- Carries the upper ends of three long key shafts on a saxophone, close to the little finger's touches.
- Datum: the tube's axis; angles from the finger-hole line. The tube is a cone, whose wall closes on the axis at 1.75° away from the bell; its outside radius at this part's middle plane is 15.15 mm.
- Shaft centres: 36.2 mm out at 53°, 32.2 mm at 66°, 32.2 mm at 81°, each parallel to the tube's wall beneath it, so 1.75° off the axis.
- Each shaft turns on a screw with an M2.5 thread, which ends 3.8 mm from the underside of its head. The thread must not reach the shaft's end face.
- Neighbouring posts stand 3 mm from this part's middle plane along the tube.
- A 20 N jab puts 18 N on the outermost shaft's end, toward the tube.
- 300 a year.

At the wall the three shafts are only 3.4 and 4.0 mm apart, too close for three posts with feet of useful size. One plate with three eyes needs a single foot.

It is cut from 4 mm C260 brass plate. That is 0.2 mm more than the screws' 3.8 mm, so the threads stay back from the shafts, and 1 mm short of the posts beside it. The eyes lie in a 5.5 mm wide band, each tapped M2.5.

A 5 mm stem runs down from midway between the two inner shafts to a foot about 15 mm wide and 1.8 mm thick, curved to the tube for solder. The outermost shaft overhangs the stem, and its 18 N acts about 11.5 mm to one side. That gives 18 × 11.5 / (4 × 5² / 6) = 12 MPa, so stiffness and solder area set the sizes and strength doesn't.

The model, in CadQuery:

```python
"""Table bracket.

The origin is the centre of the 66° shaft at half the plate's thickness, not the tube's axis.
x points round the tube toward the 81° shaft, y away from the tube, z along the 66° shaft to the bell.
"""

from math import radians, sin
import cadquery as cq

TAPER = 1.75
CONE_R = 25.4
SOLDER = 0.1
BRACKET_AT, BRACKET_STEM, BRACKET_FOOT = 335.5, 5, 15  # one bracket under the little finger's table bears the three long shafts
HINGES = {
    "low Bb": (53, 21, (53, BRACKET_AT), "pivots"),
    "low B": (66, 17, (92, BRACKET_AT), "pivots"),
    "C sharp lever": (81, 17, (161, BRACKET_AT), "pivots"),
    "low C sharp": (42, 13, (132, 184), "rod"),
    "low C": (-16, 13, (168, 222), "rod"),
    "lower stack": (50, 13, (231, 260, 289, 318, 342, 364), "rod"),
    "G sharp lever": (100, 13, (373, 342), "rod"),
    "side F sharp": (-62, 13, (247, 313), "rod"),
    "G": (-49, 17, (367, 516), "pivots"),
    "upper stack": (-58, 10, (484, 461, 402, 376), "rod"),
    "high E": (-82, 17, (368, 503), "pivots"),
    "octave": (-130, 10, (518, 494, 449), "rod"),
    "upper octave": (-95, 10, (571, 523), "rod"),
    "palm F": (120, 10, (407, 523), "pivots"),
}
BALL_D = 5.5
POST_W = 4
PIVOT_THREAD = 2.5
SADDLE_BASE = 1.8


def radius(s):
    return CONE_R - s * sin(radians(TAPER))


def on_body(s, a, h=0):
    """x points to the bell, y round the body, z out of the wall."""
    turn = cq.Location((0, 0, 0), (0, 0, 1), a)
    wall = cq.Location((CONE_R, 0, 0), (0, 1, 0), 90 - TAPER)
    return turn * wall * cq.Location((-s, 0, h))


def bracket_place():
    return on_body(BRACKET_AT, *HINGES["low B"][:2]) * cq.Location(cq.Plane.named("YZ"))


def bracket_eyes():
    """z runs along each shaft."""
    across = cq.Location(cq.Plane.named("YZ"))
    return [bracket_place().inverse * on_body(BRACKET_AT, a, h) * across for a, h, posts, _ in HINGES.values() if BRACKET_AT in posts]


def bracket_body():
    """Three eyes in a row, on a stem and a curved foot."""
    eyes = [cq.Vector(*eye.toTuple()[0][:2]) for eye in bracket_eyes()]
    r = radius(BRACKET_AT) + SOLDER / 4
    centre = cq.Vector(0, -HINGES["low B"][1] - radius(BRACKET_AT))
    top = (eyes[1] + eyes[2]) * 0.5
    foot = centre + (top - centre).normalized() * r

    saddle = (
        cq.Workplane("XY")
        .moveTo(centre.x, centre.y)
        .circle(r + SADDLE_BASE)
        .extrude(POST_W / 2, both=True)
        .intersect(
            cq.Workplane("XY")
            .moveTo(foot.x, foot.y)
            .circle(BRACKET_FOOT / 2)
            .extrude(POST_W / 2, both=True)
        )
    )
    row = (
        cq.Workplane("XY")
        .polyline([(eye.x, eye.y) for eye in eyes])
        .offset2D(BALL_D / 2)
        .extrude(POST_W / 2, both=True)
    )
    stem = (
        cq.Workplane(cq.Plane(origin=foot, xDir=top - foot, normal=(0, 0, 1)))
        .rect((top - foot).Length, BRACKET_STEM, centered=(False, True))
        .extrude(POST_W / 2, both=True)
    )
    bore = cq.Workplane("XY").moveTo(centre.x, centre.y).circle(r).extrude(POST_W, both=True)
    return saddle.union(row).union(stem).cut(bore)


result = bracket_body()
pivot = cq.Workplane("XY").cylinder(2 * POST_W, PIVOT_THREAD / 2).val()
for eye in bracket_eyes():
    result = result.cut(cq.Workplane(obj=pivot.moved(eye)))
```
